A small gas sensor ships in a rigid container, bedded in foam. This part is the container without its cap.

- Contents: the sensor, 20 mm across, on foam discs 25.8 mm across that must be gripped lightly at the edge, with a loose 23 mm pad on top. The stack is 48.6 mm high when free and is to be squeezed by about 2.3 mm when the cap is on.
- Cap: soft, and its flat ceiling stops on this part's rim. Measured down from the rim, the cap has an inner bead 28.8 mm across at 1.9 mm, with a groove 29.4 mm across above it. Its sealing lip is 25.7 mm across and reaches 2.5 mm into the mouth.
- The cap must snap on, hold, and peel off by thumb.
- A paper-thin label 13.5 mm high goes round the outside.
- Room: 35 mm across and 55 mm long with the cap on.
- 10,000 a year.

The foam stack fixes the depth: 48.6 less 2.3 gives 46.3 mm inside, and a 1.2 mm floor makes the jar 47.5 mm tall.

It is injection-moulded in polypropylene, which is stiff enough to stay round while the soft cap does the stretching. Inside and outside lean the same way by 0.5°, so the wall stays 1.2 mm thick and the core draws out upwards. The bore runs from 24.8 mm at the floor to 25.6 mm at the mouth, which grips the 25.8 mm foam at any height and leaves the cap's lip 0.05 mm a side tight.

The snap bead is 29.2 mm across, 1.5 mm below the rim. That puts its crest just above the cap's bead, with a catch of 0.2 mm a side. Its lower flank slopes at about 26° to the axis, so a lifted cap rides up over it and does not lock. The mould parts on the bead's crest, so the bead needs no slides.

CAD program (build123d, mm):

```python
"""Jar."""

from math import radians, tan
from build123d import *

DRAFT = 0.5
SLOPE = tan(radians(DRAFT))
JAR_D, JAR_H, JAR_WALL, JAR_CORNER = 28, 47.5, 1.2, 0.8
BEAD, BEAD_Z, CATCH_ANGLE = 0.6, JAR_H - 1.5, 25  # snap bead
CATCH_SLOPE = tan(radians(CATCH_ANGLE))


def jar_r(z):
    return JAR_D / 2 - (JAR_H - z) * SLOPE


r, root = JAR_D / 2, BEAD_Z - BEAD / CATCH_SLOPE
with BuildPart() as jar:
    with BuildSketch(Plane.XZ) as wall:
        Polygon((0, 0), (jar_r(0), 0), (jar_r(root), root), (r + BEAD, BEAD_Z), (r, JAR_H),
                (r - JAR_WALL, JAR_H), (jar_r(JAR_WALL) - JAR_WALL, JAR_WALL), (0, JAR_WALL), align=None)
        foot, floor = wall.vertices().group_by(Axis.Y)[:2]
        fillet(foot.sort_by(Axis.X)[-1], JAR_CORNER)
        fillet(floor.sort_by(Axis.X)[-1], JAR_WALL / 2)
    revolve(axis=Axis.Z)

result = jar.part
```
